- The left half of an unmanned aircraft's hull. It keeps out rain and gives the outer shape.
- Datum: x forward from the aircraft's centre, y left from the centre plane, z above ground.
- Right half: meets this one at y = 0, at keel, spine and stern.
- Cross frames inside, at most 331 apart, carry the heavy loads.
- Nose cone: joins along a plane square to the hatch's, from x = 1,336 at the hatch back to about 1,315 at the keel. The hatch lies on a plane that falls forward by 9.5 degrees through x = 607, z = 650.
- Wing tubes: 48.3 across at x = 94, z = 658, and 20 across at x = -105, z = 644.
- Leg posts: 24 across, at y = 70, x = 795, 835, -400 and -360.
- A hand must reach the fuel pump through the shoulder near x = -235. Spilt fuel must drain from its bay.
- The engine's mounts pass through the stern at x = -440.
- Also through the skin: the wing's and the engine's cables, a post of the generator's regulator, six M16 panel fittings, an M10 antenna on the spine and two M6 bolts for the payload. A door is screwed over the hand's opening, and a latch holds the hatch.
- Air pressure: 1.5 kPa.
- 40 a year.

A shell of nearly 1.8 m at 40 a year suits vacuum forming over a single mould. I use a PC/PBT blend, as in car bumpers, with a 2 mm wall, which is tough against stones and stiff enough between the frames. Plain polycarbonate is so too, but petrol crazes and cracks it, and this skin is the floor of the fuel bay and carries the filler, so a spill could break it. The blend withstands splashes of petrol. It must be ordered as extruded sheet of a grade for forming.

The half is drawn sideways off its mould, so every face needs draft: 2 degrees at the spine, 3 at the belly and 1.2 on the stern wall, whose corners have a 10 mm radius. A crease along the side stiffens the large panel.

After forming, the shell is trimmed along the hatch's plane and drilled. The wing tubes pass through holes of 50 and 22, and the leg posts through holes of 26, so the skin takes no load from either. The shoulder has an opening of 164 x 84 for a hand, drilled as a chain of overlapping holes. Four holes of 8 in the keel drain the fuel bay, each just behind a frame. The rearmost, at x = -351, serves the bay's rear end between the firewall and the frame at x = -346. Without it about 20 cm3 of fuel could stand there, 5 mm deep, before it reached the holes of the leg posts. The bow of the rear legs passes 1 mm below this hole. That leaves the fuel 25 mm2 round the rim to run out through, half the area of the hole, and a film of it can stay on the bow, outside the hull.

The holes lie on the seam of the keel, so two other pieces must match. I ask the designer of the right half for the same hole at x = -351 and, as that half is floor of the fuel bay too, for the same sheet. I ask the designer of the glass tape inside the keel for a hole of 8 at x = -351, since the tape would close this one.

The model, in build123d:

```python
"""Left pod side, formed from PC/PBT sheet, which withstands splashes of petrol."""

import math
from collections import namedtuple
from functools import cache
from build123d import *

FIT = 0.1  # glue line in a slot or round a tube
RIM = 0.09  # half of the glue line between two half shells
SKIRT, FLARE = 8, 0.4  # how far the room inside a half shell runs past its rim, and widens there
DRAFT = 2
CLEAR = {2.5: 2.9, 3: 3.4, 4: 4.5, 5: 5.5, 6: 6.6, 8: 9}
POD_ROWS = [(-540, 118, 696, 633, 412, 3.0), (-440, 142, 708, 634, 412, 3.0), (-300, 171, 718, 636, 412, 3.0), (-150, 193, 720, 638, 408, 3.0),
            (60, 208, 719, 641, 398, 3.0), (270, 210, 717, 644, 387, 3.0), (420, 210, 717, 641, 380, 3.0), (560, 207, 720, 631, 375, 3.0),
            (650, 203, 733, 621, 372, 2.9), (780, 197, 751, 602, 370, 2.7), (900, 187, 758, 583, 370, 2.4), (1050, 166, 743, 557, 372, 1.9),
            (1160, 142, 707, 531, 378, 1.5), (1260, 108, 651, 507, 391, 1.2), (1335, 71, 586, 490, 412, 1.0), (1380, 39, 533, 482, 438, 0.9),
            (1410, 8, 488, 479, 470, 0.8)]
POD_REAR = -440
POD_WALL, POD_REAR_R, POD_REAR_DRAFT = 2.0, 10, 1.2
POD_SHOULDER, POD_BILGE, DEADRISE = 0.72, 0.80, 3  # where the tangents of top and belly meet the sides, as shares of the half width
HATCH_SLOPE = 9.5
HATCH = Pos(607, 0, 650) * Rot(Y=HATCH_SLOPE)  # the hatch lies on this frame's XY plane
HATCH_LENGTH = 738
HATCH_SEAM = 0.8
ANTENNA_X = (20, 543)
PANEL_FITTINGS = {"stop": (1290, False, 0.2), "arming": (1250, False, 0.14), "engine": (1250, False, 0.36), "filler": (405, True, 0.72), "vent": (355, True, 0.72),
                  "payload": (560, False, 0.25)}  # on the left side
BAY_VENT, BAY_VENT_D, BAY_VENT_PITCH = (-387, True, 0.5), 8, 5  # a slit in each shoulder airs the fuel bay
DRAIN_D, DRAINED_FRAMES = 8, ("tank", "rear spar", "main spar", "panel")  # in the keel, just behind each of these frames, where the bay there is lowest
DOOR_AT = (-235, True, 0.42)
DOOR_OPENING = (164, 84, 50)
DOOR_STRIPS = (45, 50)
PLY = 6
FRAMES = {"firewall": (-426, 12), "tank": (-346, PLY), "rear spar": (-126.2, PLY), "main spar": (124.5, 12), "panel": (444, PLY), "battery": (775, PLY),
          "leg": (849, PLY), "nose": (1020, PLY), "tip": (1200, PLY)}
BEAM_T = 10
BEAM_BOLT_Y = 50
BEAM_FRAMES = ("main spar", "rear spar")
BOWS = {"front": (815, 369), "rear": (-380, 411)}  # the rear one stands behind the wing
BOW_BOLTS = (20, 70)
SPACER_D = 24
ENGINE = Pos(-488, 0, 557)
ISOLATORS = (72, 75)
ENGINE_WAYS = (30, 668)
ENGINE_WAY_D = 26
DIHEDRAL, INCIDENCE = 2.4, 2.4
WING = Pos(45, 0, 635) * Rot(X=DIHEDRAL) * Rot(Y=-INCIDENCE)
JOINERS = {"main": (50, 12.3, 48.3, 8, 955), "rear": (-150, 7, 20, 2, 640)}  # x, z, diameter, wall, reach
PLUG_X = -72
PLUG_Z = 10
LATCH_SCREWS = ((0, -40), (0, -23))
KEEPER_SCREWS = ((-5.5, 19), (5.5, 19))
HATCH_LATCH_SCALE = 0.6
HATCH_LATCH_SCREWS, HATCH_KEEPER_SCREWS = ([(x * HATCH_LATCH_SCALE, y * HATCH_LATCH_SCALE) for x, y in spots] for spots in (LATCH_SCREWS, KEEPER_SCREWS))
COVER_SCREWS = (14, 41.5)


def sin(angle):
    return math.sin(math.radians(angle))


def cos(angle):
    return math.cos(math.radians(angle))


def tan(angle):
    return math.tan(math.radians(angle))


def steps(start, end, count):
    return [start + (end - start) * k / count for k in range(count + 1)]


def faired(rows, x):
    """The row at x, on curves through the rows that never overshoot them."""
    k = max(0, min(sum(r[0] <= x for r in rows) - 1, len(rows) - 2))
    h = rows[k + 1][0] - rows[k][0]
    t = (x - rows[k][0]) / h

    def slope(j, i):
        p, q = ((rows[m + 1][i] - rows[m][i]) / (rows[m + 1][0] - rows[m][0]) for m in (max(j - 1, 0), min(j, len(rows) - 2)))
        return 2 * p * q / (p + q) if p * q > 0 else 0

    return [(1 + 2 * t) * (1 - t) ** 2 * rows[k][i] + t * (1 - t) ** 2 * h * slope(k, i) + t * t * (3 - 2 * t) * rows[k + 1][i] + t * t * (t - 1) * h * slope(k + 1, i)
            for i in range(1, len(rows[0]))]


def conic(a, corner, b, weight, u):
    """A point on the conic from a to b whose tangents meet at corner."""
    t = u - max(0, 1 - 1 / weight) * math.sin(math.tau * u) / math.tau
    shares = (1 - t) ** 2, 2 * t * (1 - t) * weight, t * t
    return Vector(*(sum(s * p[i] for s, p in zip(shares, (a, corner, b))) / sum(shares) for i in (0, 1)))


def outline(plane, *runs, pace=1.0):
    """A closed wire on a plane. A run of two points is a line, of three an arc, of more a spline; lines close the gaps between runs."""
    runs = [[plane.from_local_coords(Vector(p)) for p in run] for run in runs]
    edges = []
    for run, following in zip(runs, runs[1:] + runs[:1]):
        if len(run) > 3:
            edges.append(Edge.make_spline(run, parameters=[pace * k for k in range(len(run))]))
        elif len(run) > 1:
            edges.append(Edge.make_line(*run) if len(run) == 2 else Edge.make_three_point_arc(*run))
        if (run[-1] - following[0]).length > 1e-6:
            edges.append(Edge.make_line(run[-1], following[0]))
    return Wire(edges)


def block(x0, x1, y0, y1, z0, z1):
    return Solid.make_box(abs(x1 - x0), abs(y1 - y0), abs(z1 - z0), Plane((min(x0, x1), min(y0, y1), min(z0, z1))))


def rod(d, at, way, length):
    return Solid.make_cylinder(d / 2, length, Plane(at, z_dir=way))


def point(place, x=0, y=0, z=0):
    return (place * Pos(x, y, z)).position


def heading(place, x=0, y=0, z=0):
    return point(place, x, y, z) - place.position


def corners(x, y):
    return [(x, y), (-x, y), (-x, -y), (x, -y)]


def root_of(function, low, high):
    """Where a function changes its sign."""
    rising = function(low) < 0
    for _ in range(24):
        middle = (low + high) / 2
        low, high = (middle, high) if (function(middle) < 0) == rising else (low, middle)
    return (low + high) / 2


Drilling = namedtuple("Drilling", "d at way depth tapped flat reamed", defaults=(False, False, False))


def drill(holes):
    add([rod(h.d, h.at, h.way, h.depth) for h in holes], mode=Mode.SUBTRACT)


def through(place, d, spots=((0, 0),), above=5, below=5, **kind):
    """Holes down a frame's z axis."""
    return [Drilling(d, point(place, x, y, above), heading(place, z=-1), above + below, **kind) for x, y in spots]


POD_STATIONS = steps(POD_REAR - 60, 1380, 62)


def pod_point(x, upper, u):
    width, top, chine, belly, full = faired(POD_ROWS, x)
    if upper:
        return conic((0, top), (POD_SHOULDER * width, top - POD_SHOULDER * width * tan(DRAFT)), (width, chine), 0.9, u)
    return conic((width, chine), (POD_BILGE * width, belly + POD_BILGE * width * tan(DEADRISE)), (0, belly), full, u)


def pod_half(x, inset=0.0, thickness=0.0):
    """Two runs of points (y, z), from the top to the chine and on to the keel, inset square to the skin, for a plate of that thickness."""
    def moved(upper, u):
        way = (pod_point(x, upper, min(u + 1e-3, 1)) - pod_point(x, upper, max(u - 1e-3, 0))).normalized()
        inward = Vector(way.Y, -way.X)
        lean = inward.dot(pod_point(x + 0.5, upper, u) - pod_point(x - 0.5, upper, u))
        return pod_point(x, upper, u) + inward * (inset * math.hypot(1, lean) + abs(lean) * thickness / 2), way

    back, side = [moved(True, u) for u in steps(0, 1, 8)], [moved(False, u) for u in steps(0, 1, 14)]
    (p, a), (q, b) = back[-1], side[0]
    chine = p + a * ((q - p).cross(b).Z / a.cross(b).Z)
    return [Vector(0, back[0][0].Y), *(v for v, _ in back[1:-1]), chine], [chine, *(v for v, _ in side[1:-1]), Vector(0, side[-1][0].Y)]


def pod_seat(x, upper, u):
    """A place on the left skin: z out of it, y up it."""
    def on(x, u):
        return Vector(x, pod_point(x, upper, u).X, pod_point(x, upper, u).Y)

    up, aft = on(x, u - 0.01) - on(x, u + 0.01), on(x - 1, u) - on(x + 1, u)
    return Location(Plane(on(x, u), x_dir=up.cross(aft.cross(up)), z_dir=aft.cross(up)))


@cache
def pod_side_body(inset):
    """The left half of the pod; the room inside it runs past the centre plane. Its rear wall leans by the draft."""
    sections = []
    for x in POD_STATIONS:
        back, side = pod_half(x, inset)
        skirt = [[(-SKIRT, side[-1].Y - FLARE)], [(-SKIRT, back[0].Y + FLARE)]] if inset else []
        sections.append(outline(Plane.YZ.offset(x), back, side, *skirt))
    rear = Plane((POD_REAR + inset, 0, 0), z_dir=(cos(POD_REAR_DRAFT), -sin(POD_REAR_DRAFT), 0))
    body = Solid.make_loft(sections).split(rear, Keep.TOP)
    wall = body.faces().filter_by(GeomType.PLANE).sort_by(Axis.X)[0]
    return body.fillet(POD_REAR_R - inset, [e for e in wall.edges() if e.center().Y > 10])


def shell(outside, room, keep=None, holes=()):
    """A formed skin: a body less the room inside it, trimmed and drilled."""
    with BuildPart() as skin:
        add(outside)
        add(room, mode=Mode.SUBTRACT)
        if keep is not None:
            add(keep, mode=Mode.INTERSECT)
        if holes:
            drill(holes)
    return skin.part


def hatch_box(x0, x1, z0, z1):
    return HATCH * block(x0, x1, -300, 300, z0, z1)


FITTINGS = {name: pod_seat(*spot) * Pos(Z=0.06) for name, spot in PANEL_FITTINGS.items()}
ANTENNAS = [Pos(x, 0, pod_point(x, True, 0).Y + 0.08) * Rot(Y=math.degrees(math.atan2(pod_point(x - 15, True, 0).Y - pod_point(x + 15, True, 0).Y, 30))) for x in ANTENNA_X]
ISOLATOR_SPOTS = [(y, ENGINE.position.Z + z) for y, z in corners(*ISOLATORS)]
BEAM_X = {name: sum(FRAMES[name]) + FIT + BEAM_T / 2 for name in BEAM_FRAMES}
BEAM_BOLTS = [Vector(x, BEAM_BOLT_Y, pod_point(x, False, root_of(lambda u: pod_point(x, False, u).X - BEAM_BOLT_Y, 0, 1)).Y) for x in BEAM_X.values()]
HATCH_LATCH_X = 617
DRAINS = [Drilling(DRAIN_D, (x, 0, pod_point(x, False, 1).Y - 2), (0, 0, 1), 8, flat=True) for x in (FRAMES[name][0] - DRAIN_D / 2 - 1 for name in DRAINED_FRAMES)]
DOOR_PLACE = pod_seat(*DOOR_AT)


def door_seat(x, y):
    """The place on the skin under a point of the door's plane."""
    def seat(u):
        return pod_seat(point(DOOR_PLACE, x, y).X, True, u)

    return seat(root_of(lambda u: point(DOOR_PLACE.inverse(), *seat(u).position).Y - y, 0.05, 0.95))


DOOR_SEATS = [door_seat(*spot) for spot in corners(*DOOR_STRIPS)]
STRIP_SPOTS = [(k * COVER_SCREWS[0], 0) for k in (-1, 1)]
DOOR_SCREW_HOLES = [h for seat in DOOR_SEATS for h in through(seat, CLEAR[3], STRIP_SPOTS)]


def door_opening():
    """A chain of holes, since the pod's side is too long for the router"""
    length, width, d = DOOR_OPENING
    a, b = (length - d) / 2, (width - d) / 2
    return through(DOOR_PLACE, d, [(x, y) for y in (b, -b) for x in steps(-a, a, 8)] + [(a, 0), (-a, 0)], below=20, flat=True)


def seam_seat(up):
    """On the left seam of the hatch, with y toward the keeper, tangent to the skin that far above the seam."""
    def seat(z):
        return pod_seat(HATCH_LATCH_X, True, root_of(lambda u: pod_point(HATCH_LATCH_X, True, u).Y - z, 0, 1))

    seam = point(HATCH, (HATCH_LATCH_X - HATCH.position.X) / cos(HATCH_SLOPE)).Z
    return seat(seam + up * heading(seat(seam), y=1).Z) * Pos(0, -up, 0.13)


HATCH_LATCH = seam_seat(-18)


def pod_side_holes(hand):
    """The left side has hand = 1. The right one has the same, mirrored, but no panel fittings and no door, and its own holes for the posts of the firewall's units."""
    wing = [Drilling(d, point(WING, x, 235, z), heading(WING, y=-1), 110, flat=True)
            for d, x, z in ((50, *JOINERS["main"][:2]), (22, *JOINERS["rear"][:2]), (40, PLUG_X, PLUG_Z + 2))]
    rear = [Drilling(d, (POD_REAR - 2, y, z), (1, 0, 0), 10, flat=True) for d, y, z in [(44, *spot) for spot in ISOLATOR_SPOTS if spot[0] > 0] + [(ENGINE_WAY_D, *ENGINE_WAYS)]]
    rear += [Drilling(UNIT_POST[0] + 4, (POD_REAR - 2, hand * y, z), (1, 0, 0), 10, flat=True) for y, z in unit_spots("firewall") if hand * y > 0]
    legs = [Drilling(SPACER_D + 2, (x + k * BOW_BOLTS[0], BOW_BOLTS[1], top), (0, 0, 1), 20, flat=True) for x, top in BOWS.values() for k in (1, -1)]
    payload = [Drilling(CLEAR[6], at - (0, 0, 2), (0, 0, 1), 6) for at in BEAM_BOLTS]
    fittings = [h for seat in FITTINGS.values() for h in through(seat, 16.5, flat=True)] + DOOR_SCREW_HOLES + door_opening() if hand > 0 else []
    vent = through(pod_seat(*BAY_VENT), BAY_VENT_D, [(k * BAY_VENT_PITCH, 0) for k in (-1, 1, 0)], flat=True)
    return wing + rear + legs + payload + fittings + DRAINS + vent + through(HATCH_LATCH, CLEAR[2.5], HATCH_LATCH_SCREWS, below=7) + through(ANTENNAS[0], 11, flat=True)


Unit = namedtuple("Unit", "base at screws")
UNITS = {"Contactor": Unit("panel", (-112, 548), ((-34, 0), (34, 0))), "Main fuse": Unit("panel", (-28, 548), ((0, -39), (0, 39))),
         "Servo regulator": Unit("panel", (85, 456), ((-38, 0), (38, 0))), "Radio": Unit("panel", (-75, 466), ((-33, 0), (33, 0))),
         "Airspeed sensor": Unit("tip", (0, 470), ((-14, 0), (14, 0))), "Ignition unit": Unit("firewall", (-88, 557), ((0, -30), (0, 30))),
         "Generator regulator": Unit("firewall", (0, 469), ((-30, 0), (30, 0))), "Fuel pump": Unit("tank", (40, 636), ((-28, 0), (28, 0))),
         "Starter relay": Unit("panel", (-135, 650), ((-22, 0), (22, 0))), "Starter fuse": Unit("shelf", (1150, -70), ((-30, 0), (30, 0)))}
UNIT_POST = (8, 16, 14)


def unit_spots(base):
    return [(unit.at[0] + y, unit.at[1] + z) for unit in UNITS.values() if unit.base == base for y, z in unit.screws]


hand = 1

result = shell(pod_side_body(0), pod_side_body(POD_WALL), hatch_box(-1500, HATCH_LENGTH + HATCH_SEAM, -600, 0) & block(-600, 1500, RIM, 300, 0, 900), pod_side_holes(hand))
```
